- Middle of the round ear on each side of a toy robot's head; it also has to hold the coloured ring round it. Two per robot, 60,000 a year.
- Datum: outer face of the cheek, on the ear's axis.
- Head wall: 2.2 mm thick, with a 17.6 mm hole that is split across its diameter between two shells. The shells close round the ear from front and back.
- Ring: 27 mm outside, 17.48 mm bore, up to 2.9 mm thick and 2.1 mm at the bore. Its back lies 0.15 mm off the cheek.
- Inside the head, 3 mm behind the wall is free.
- Children pull at it: neither ear nor ring may come off at 90 N.

Because the two shells close round the hole, the ear can be a spool and needs no screw or snap. The centre carries the inner flange, and the cemented ring is the outer one. Ring and centre are both ABS, so solvent cement makes a lasting joint.

The body is about 17.4 mm across, a close fit in the ring. A 20.4 mm flange, 1.2 mm thick, stands behind the wall. Between flange and ring there is 2.6 mm for the 2.2 mm wall, enough play for the shells to close freely.

A 90 N pull spreads to 90 / (π × 17.4) = 1.65 N per mm of edge. On a 0.8 mm lever that bends the flange to 1.65 × 0.8 × 6 / 1.2² = 5.5 MPa, low for ABS.

The piece is moulded hollow from behind, with a 1.6 mm face and sides of about the same thickness, so the visible face doesn't sink. The tool parts behind the flange.

The part in CadQuery (millimetres):

```python
"""Ear centre. With its ring cemented on, it is a spool that the head's shells close on.
z points out of the head along the ear's axis; z = 0 is the ring's back, 0.15 mm outside the cheek's outer face."""

import cadquery as cq

BODY_WALL = 2.2
EAR_CENTRE_D = 17.4
EAR_H = 2.8
EAR_FLANGE = 1.5


r, back = EAR_CENTRE_D / 2, -BODY_WALL - 0.4
centre = (
    cq.Workplane("XZ")
    .polyline([(0, EAR_H - 2.1), (r - 1.7, EAR_H - 2.1), (r - 1.5, back - 1.2), (r + EAR_FLANGE, back - 1.2), (r + EAR_FLANGE, back),
               (r + 0.02, back), (r - 0.03, EAR_H - 0.5), (0, EAR_H - 0.5)])
    .close()
    .revolve(360, (0, 0, 0), (0, 1, 0))
)
centre = centre.edges("%CIRCLE").edges(cq.selectors.RadiusNthSelector(0)).fillet(0.5)
centre = centre.faces(">Z").edges("%CIRCLE").fillet(0.4)

result = centre
```
